Frame of a small servo; it locates every moving piece. Heights run from the servo's base, y from the output axis, motor side negative. All in mm.

- Motor 17x18, axis y −20.3, front face at 20.7, boss 5x1.5; its pinion ends at 24.9.
- Gear pins, 1.5: one at y −11 from 21.3, gear resting at 23.35; one at y −20 from 26.6, gear resting at 28.45 and hollow to radius 4.08 below.
- First gear, radius 8.13, at 23.2 to 24.4, slides in sideways.
- Output bearing cap: needs a 5.2 spigot ending at 27.8; 140 N sideways at 26.9.
- Sensor 13x5.5 below 21.4; 3 mm shaft on the output axis; key 1.6 wide at +y, reaching 7.4 from the axis; held by a 2x5 screw with a 6 mm washer head.
- Covers at 4 and 22.2, the lower with a lip 0.8 high set 0.65 in, the upper with a 0.95 wall; upper outline 20x40.8, centred on y −10.4; 2 mm screws on 15.6x36.4.
- Board 17.4x19, top at 9.5, from y −10.35 to 8.6; both +y corners cut out 3.5 square.
- Lead grommet, neck 5.8x3.5 squeezed to 3, at 4.8, +y end.
- Panel opening 42x21.
- 100,000 yearly.

The second pin stands almost exactly above the motor pinion, so it cannot be rooted in a plain deck. I put a bridge there: its 1 mm roof clears the pinion by 0.3 mm, it is open toward the first gear, and it clears the hollow gear by nearly 0.4 mm.

The case is ABS, injection moulded and cored from both ends. The 1.2 mm walls have 0.5 degrees of draft, which makes the foot 20.3 x 41.1 mm, and it still passes the opening. Inside the bridge the taper is 3.5 degrees, because the mould halves shut against each other there.

The output's post is hollow for the sensor shaft. A ribbed plinth 1.7 mm high braces it. At 140 N the post then sees about 28 MPa above the plinth; from the bare deck it would see 45 MPa, more than the roughly 40 MPa that ABS bears.

A 5.02 mm hole centres the motor's boss, and a ring with six crush ribs grips the sensor.

CAD program (CadQuery, mm):

```python
"""Middle case."""

import math
import cadquery as cq

CASE_W, CASE_L, CASE_R = 20, 40.8, 1.2  # at the top joint
CASE_BACK = 10  # output axis to the lead end
CASE_Y = CASE_BACK - CASE_L / 2
WALL, DRAFT = 1.2, 0.5
SEAM = 0.15  # chamfer that marks the upper joint
LOWER_JOINT_Z, UPPER_JOINT_Z = 4, 22.2
SCREW_PITCH = (15.6, 36.4)  # the top cover's bosses, on the same pitch, clear the output gear by 0.35
SCREW_D = 2
SCREW_CLEAR, SCREW_PILOT, SCREW_BOSS_R = 2.3, 1.6, 2.2
CORNERS = [(i * SCREW_PITCH[0] / 2, CASE_Y + j * SCREW_PITCH[1] / 2) for i in (-1, 1) for j in (-1, 1)]
LEAD_IN, BLEND = 0.3, 0.3  # chamfer where pieces go together; radius in moulded corners
COVER_WALL = 0.95  # the top cover's wall, which goes round the spigot
STAGES = [(0.3, 9, 53, 20, 0.4, 0.07),
          (0.3, 11, 49, 20, 0.4, 0.07), (0.4, 10, 35, 25, 0.2, 0.055), (0.55, 10, 30, 25, 0.15, 0.05)]
CENTRES = [module * (pinion + wheel) / 2 for module, pinion, wheel, *_ in STAGES]
LONG_PIN_Y = -CENTRES[3]
SHORT_PIN_Y = LONG_PIN_Y - CENTRES[2]
MOTOR_Y = LONG_PIN_Y - CENTRES[0]
PIN_D = 1.5
LONG_PIN_Z, SHORT_PIN_Z = 21.3, 26.6  # each pin is a push fit in two blind sockets, one here and one in the top cover, which bear under 20 MPa at stall
PIN_BOSS_R = 1.8
PIN_LEAD_IN = 0.15
FILM = 0.05
PASSING = 0.45  # between gears that pass over each other; 0.15 is left when all end play is taken up
FIRST_Z, FIRST_FACE, PILOT_H = 23.2, 1.2, 0.2
SECOND_Z = FIRST_Z + FIRST_FACE + FILM + PASSING
HAT_DEPTH = 3.6
OUTPUT_Z = 25.2
POST_D, POST_Z, POST_BORE = 5.2, 27.8, 3.2  # the deck's boss
CAP_RIB_W = 0.6
GRIP_TIGHT = 0.09
DECK_Z, DECK_T, SPIGOT_PLAY = 22.9, 1.5, 0.05
LIP_H, LIP_INSET = 0.8, 0.65
RIB_T = 0.9
PLINTH_R, PLINTH_H, PLINTH_RIB = 4.4, 1.7, 1.3  # braces the output's post on the deck
BRIDGE_Z, BRIDGE_T, BRIDGE_R = 25.2, 1, 3.5
BRIDGE_TOP_Z = SECOND_Z + HAT_DEPTH - FILM
BRIDGE_OPEN_Y = -19.4  # from here on the first gear passes under the bridge
SHUT_OFF = 3.5  # taper of the bridge's inside, where the mould halves meet
PARTITION_Y = -14.45
MOTOR_D = 17
MOTOR_Z = 20.7
MOTOR_BOSS_D = 5
GLUE_GAP = 0.05
MOTOR_BORE = MOTOR_BOSS_D + 0.02  # sets the first mesh
POT_D = 13
POT_H = 5.5
POT_KEY_W = 1.6
POT_KEY_PLAY = 0.05
POT_RING_D, POT_RING_H, POT_RIBS = POT_D + 0.2, 3, 6
POT_Z = DECK_Z - DECK_T - POT_H
POT_SCREW_R = 8.5
POT_SCREW_ANGLE = -50
POT_CLAMP = 0.05  # the screw's boss ends so far short: the head bears on the potentiometer, then seats
POT_SCREW_AT = (POT_SCREW_R * math.cos(math.radians(POT_SCREW_ANGLE)), POT_SCREW_R * math.sin(math.radians(POT_SCREW_ANGLE)))
BOARD_T = 1
BOARD_Z = 8.5
BOARD_FLOAT = 0.25
LEDGE_YS, LEDGE_X, LEDGE_T = (-9.4, 3.8), 7.8, 1.1
LEAD_Z = 4.8
NOTCH_W = 5.8
NOTCH_H = 3


def spread(height, angle=DRAFT):
    """How far a drafted wall moves over a height."""
    return height * math.tan(math.radians(angle))


FOOT = spread(UPPER_JOINT_Z - LOWER_JOINT_Z)  # the case is so much wider, a side, at the lower joint


def level(z):
    return cq.Workplane("XY", origin=(0, 0, z))


def case_outline(z, grow=0.0):
    """The case's outline at a height, grown all round."""
    radius = max(CASE_R + grow, 0.6)
    return (level(z).moveTo(0, CASE_Y)
            .rect(CASE_W + 2 * (grow - radius), CASE_L + 2 * (grow - radius))
            .offset2D(radius))


def corner_bosses(z, radius):
    """Four round bosses, each run out into its corner of the case."""
    centres = [(x + math.copysign(radius, x), y + math.copysign(radius, y - CASE_Y)) for x, y in CORNERS]
    return level(z).pushPoints(centres).rect(2 * radius, 2 * radius).offset2D(radius)


def cylinder(radius, height, at):
    """A cylinder that stands on a point."""
    return cq.Workplane("XY", origin=at).circle(radius).extrude(height)


def cone(bottom, top, height, at):
    """A cone that stands on a point, with its radii at the bottom and the top."""
    return cq.Workplane(obj=cq.Solid.makeCone(bottom, top, height, cq.Vector(*at)))


def lead_notch(height=NOTCH_H):
    """The grommet's neck, seen along the lead; it is widest at the lead's middle."""
    half, lean = NOTCH_W / 2, spread(height / 2, 4)
    return (cq.Workplane("XZ", origin=(0, CASE_BACK, LEAD_Z))
            .polyline([(half - lean, -height / 2), (half, 0), (half - lean, height / 2),
                       (lean - half, height / 2), (-half, 0), (lean - half, -height / 2)])
            .close())


under_deck = DECK_Z - DECK_T
depth = under_deck - LOWER_JOINT_Z
pocket_r = MOTOR_D / 2 + GLUE_GAP + spread(depth)

# Body, with the deck standing up as the top cover's spigot
case = (case_outline(LOWER_JOINT_Z, FOOT)
        .extrude(UPPER_JOINT_Z - LOWER_JOINT_Z, taper=DRAFT)
        .faces(">Z").edges().chamfer(SEAM))
spigot = (case_outline(UPPER_JOINT_Z, -COVER_WALL - SPIGOT_PLAY)
          .extrude(DECK_Z - UPPER_JOINT_Z)
          .faces(">Z").edges().chamfer(LEAD_IN)
          .cut(corner_bosses(UPPER_JOINT_Z, SCREW_D).extrude(DECK_Z - UPPER_JOINT_Z)))
case = case.union(spigot)

# Rebate for the bottom cover's lip
rebate = (case_outline(LOWER_JOINT_Z, FOOT - LIP_INSET + SPIGOT_PLAY)
          .extrude(LIP_H + 0.1)
          .cut(corner_bosses(LOWER_JOINT_Z, SCREW_BOSS_R).extrude(LIP_H + 0.1)))
case = case.cut(rebate)

# Two rooms, parted by a wall that curves round the motor; three ribs centre the motor on it
rooms = (case_outline(LOWER_JOINT_Z, FOOT - WALL)
         .extrude(depth, taper=DRAFT)
         .faces(">Z").edges().fillet(BLEND)
         .cut(corner_bosses(under_deck, SCREW_BOSS_R + spread(depth)).extrude(-depth, taper=DRAFT)))
motor_wall = (cone(pocket_r + RIB_T, pocket_r + RIB_T + spread(depth), depth, (0, MOTOR_Y, LOWER_JOINT_Z))
              .intersect(level(LOWER_JOINT_Z).moveTo(0, PARTITION_Y + CASE_W / 2)
                         .rect(2 * CASE_W, CASE_W).extrude(depth)))
rooms = rooms.cut(motor_wall)
for y, length, width in ((PARTITION_Y, 2 * CASE_W, WALL + 0.1), (MOTOR_Y, 2 * CASE_W, WALL), (MOTOR_Y - MOTOR_D / 2, WALL, MOTOR_D / 2)):
    rooms = rooms.cut(level(under_deck).moveTo(0, y).rect(length, width).extrude(-depth, taper=DRAFT))
pocket = (cone(pocket_r, pocket_r - spread(depth), depth, (0, MOTOR_Y, LOWER_JOINT_Z))
          .faces(">Z").edges().fillet(BLEND))
case = case.cut(rooms).cut(pocket)

# Four ledges for the board
ledge_z = BOARD_Z + BOARD_T + BOARD_FLOAT
ledge_l = CASE_W / 2 - WALL / 2 - LEDGE_X
ledges = (level(under_deck)
          .pushPoints([(side * (LEDGE_X + ledge_l / 2), y) for side in (-1, 1) for y in LEDGE_YS])
          .rect(ledge_l, LEDGE_T)
          .extrude(ledge_z - under_deck, taper=DRAFT))
case = case.union(ledges)

# Motor seat: a ring, a cross of ribs and the long pin's boss
seat_h = under_deck - MOTOR_Z
seat = (cylinder(BRIDGE_R + 0.2, seat_h, (0, MOTOR_Y, MOTOR_Z))
        .union(level(MOTOR_Z).moveTo(0, MOTOR_Y).rect(MOTOR_D + 1, RIB_T).extrude(seat_h))
        .union(level(MOTOR_Z).moveTo(0, MOTOR_Y).rect(RIB_T, MOTOR_D + 1).extrude(seat_h)))
case = case.union(seat).union(cylinder(PIN_BOSS_R, seat_h, (0, LONG_PIN_Y, MOTOR_Z)))

# Keyed ring that grips the potentiometer on crush ribs, and the boss of its screw
ring = (level(under_deck)
        .circle(POT_RING_D / 2 + RIB_T).circle(POT_RING_D / 2)
        .extrude(-POT_RING_H)
        .cut(level(under_deck).moveTo(0, POT_D / 2).rect(POT_KEY_W + POT_KEY_PLAY, POT_D).extrude(-POT_RING_H)))
crush_ribs = (level(under_deck)
              .polarArray(POT_RING_D / 2, 0, 360, POT_RIBS).circle(CAP_RIB_W / 2)
              .extrude(LEAD_IN - POT_RING_H)
              .cut(level(under_deck).circle((POT_D - GRIP_TIGHT) / 2).extrude(LEAD_IN - POT_RING_H)))
boss_h = POT_H - POT_CLAMP
screw_boss = (cone(SCREW_D, SCREW_D + spread(boss_h), boss_h, (*POT_SCREW_AT, POT_Z + POT_CLAMP))
              .cut(level(POT_Z + POT_CLAMP).circle(POT_RING_D / 2 + spread(POT_H)).extrude(boss_h, taper=DRAFT)))
case = (case.union(ring).union(crush_ribs).union(screw_boss)
        .cut(cone(SCREW_PILOT / 2 + 0.02, SCREW_PILOT / 2 - 0.04, POT_H + 0.4, (*POT_SCREW_AT, POT_Z))))

# Post for the lower bushing, on a ribbed plinth that is open toward the first gear
post, reach = POST_D / 2, CASE_W / 2 - COVER_WALL - 0.5
plinth = (level(DECK_Z).circle(PLINTH_R).extrude(PLINTH_H, taper=1)
          .intersect(level(DECK_Z).moveTo(0, 0.2 - post + CASE_W / 2).rect(CASE_W, CASE_W).extrude(PLINTH_H, taper=1))
          .union(level(DECK_Z).rect(2 * reach, PLINTH_RIB).extrude(PLINTH_H, taper=1))
          .union(level(DECK_Z).moveTo(0, reach / 2).rect(PLINTH_RIB, reach).extrude(PLINTH_H, taper=1)))
bushing_post = (cq.Workplane("XZ")
                .polyline([(0, under_deck), (post + 1, under_deck), (post + 1, DECK_Z), (post + 0.05, DECK_Z), (post, OUTPUT_Z),
                           (post, POST_Z - LEAD_IN), (post - LEAD_IN, POST_Z), (0, POST_Z)])
                .close()
                .revolve(360, (0, 0), (0, 1))
                .edges(cq.selectors.RadiusNthSelector(2)).fillet(BLEND))  # the post's foot
case = (case.union(plinth).union(bushing_post)
        .cut(cone(POST_BORE / 2 + spread(POST_Z - under_deck), POST_BORE / 2, POST_Z - under_deck, (0, 0, under_deck))))

# Bridge over the motor pinion, open toward the first gear
mouth = MOTOR_BORE / 2
roof = mouth - spread(BRIDGE_Z - DECK_Z, SHUT_OFF)
bridge_h = BRIDGE_Z + BRIDGE_T - DECK_Z
bridge = (level(DECK_Z).moveTo(0, MOTOR_Y).circle(BRIDGE_R).extrude(bridge_h, taper=1)
          .intersect(level(DECK_Z).moveTo(0, BRIDGE_OPEN_Y - CASE_W / 2).rect(CASE_W, CASE_W).extrude(bridge_h, taper=1))
          .union(cylinder(roof - 0.05, BRIDGE_T, (0, MOTOR_Y, BRIDGE_Z))))
case = (case.union(bridge)
        .cut(cylinder(mouth, DECK_Z - MOTOR_Z, (0, MOTOR_Y, MOTOR_Z)))
        .cut(cone(mouth + LEAD_IN, mouth, LEAD_IN, (0, MOTOR_Y, MOTOR_Z)))
        .cut(cone(mouth, roof, BRIDGE_Z - DECK_Z, (0, MOTOR_Y, DECK_Z))))

# Bosses of both pins; the gears rest on them
for y, radius, foot, top, floor in ((LONG_PIN_Y, PIN_BOSS_R, DECK_Z, FIRST_Z + PILOT_H - FILM, LONG_PIN_Z),
                                    (SHORT_PIN_Y, PIN_BOSS_R - 0.1, BRIDGE_Z + BRIDGE_T, BRIDGE_TOP_Z, SHORT_PIN_Z)):
    case = (case.union(cylinder(radius, top - foot, (0, y, foot)))
            .cut(cylinder(PIN_D / 2, top - floor, (0, y, floor)))
            .cut(cone(PIN_D / 2, PIN_D / 2 + PIN_LEAD_IN, PIN_LEAD_IN, (0, y, top - PIN_LEAD_IN))))

# Screw passages and the lead's notch
length = UPPER_JOINT_Z - LOWER_JOINT_Z
for x, y in CORNERS:
    case = case.cut(cone(SCREW_CLEAR / 2 + spread(length), SCREW_CLEAR / 2, length, (x, y, LOWER_JOINT_Z)))
case = (case.cut(lead_notch().extrude(2 * WALL, both=True))
        .cut(level(LOWER_JOINT_Z).moveTo(0, CASE_BACK).rect(NOTCH_W, 2 * WALL).extrude(LEAD_Z - LOWER_JOINT_Z)))

result = case
```
